When the core and coils of a transformer, about 3.9 t, are lowered into their tank, nobody can reach the bottom to steer them. Four guides on the tank floor must catch the core's feet and then keep them from shifting sideways; braces at the top hold the core down. Each guide stands in a 16 mm hole through the 12 mm floor and has to close it oil-tight. Under the floor a 12 mm thick rib runs across the middle of each hole, so nothing may stand out below. The foot that comes down over it is 60 mm thick and rests on the floor. Its hole is 25 mm, countersunk at 90° to 40 mm on the underside. The guides spend their life in natural ester, and 600 are needed a year.

The guide has to find a hole, stay in it and seal another, all on one axis, so I turn it from S235 bar. It stays bare, since the fluid keeps it from rusting above the floor.

The tip is a cone 20 mm long that narrows from 20 to 6 mm. With the 40 mm countersink it catches a foot that is (40 − 6)/2 = 17 mm off.

The 20 mm shank is 60 mm high, the full thickness of the foot. In the 25 mm hole it leaves 2.5 mm all round, so four holes can drop over four welded pins without jamming.

Below, a 15.7 mm spigot locates the pin in the floor. It is 10 mm long and so ends 2 mm short of the underside. The shoulder above it covers the hole and gives the seal weld a corner to run in; the countersink leaves 10 mm round the shank for that weld. The fluid doesn't reach the spigot below it, but damp air can. So once the welds are cold, any gap still open beside the rib is filled with sealant and painted over with the underside of the floor.

The part in FreeCAD (millimetres):

```python
"""Foot pin. Stands in a hole of the floor, seal-welded all round. Its cone finds a core foot as the core is lowered; the braces at the top hold the core down."""

import FreeCAD as App
import Part
from FreeCAD import Vector

FOOT = (640, 100, 60)
FOOT_PIN_D = 20
FOOT_SPIGOT = (16, 10)
FOOT_CONE = (6, 20)


def turned(profile):
    """A profile of (radius, z), revolved about z."""
    points = [Vector(radius, 0, z) for radius, z in profile]
    face = Part.Face(Part.makePolygon([*points, points[0]]))
    return face.revolve(Vector(0, 0, 0), Vector(0, 0, 1), 360)


(tip, long), r, spigot, deep = FOOT_CONE, FOOT_PIN_D / 2, FOOT_SPIGOT[0] / 2 - 0.15, FOOT_SPIGOT[1]
pin = turned([(0, -deep), (spigot, -deep), (spigot, 0), (r, 0), (r, FOOT[2]), (tip / 2, FOOT[2] + long), (0, FOOT[2] + long)])

result = pin
Part.show(result)
```
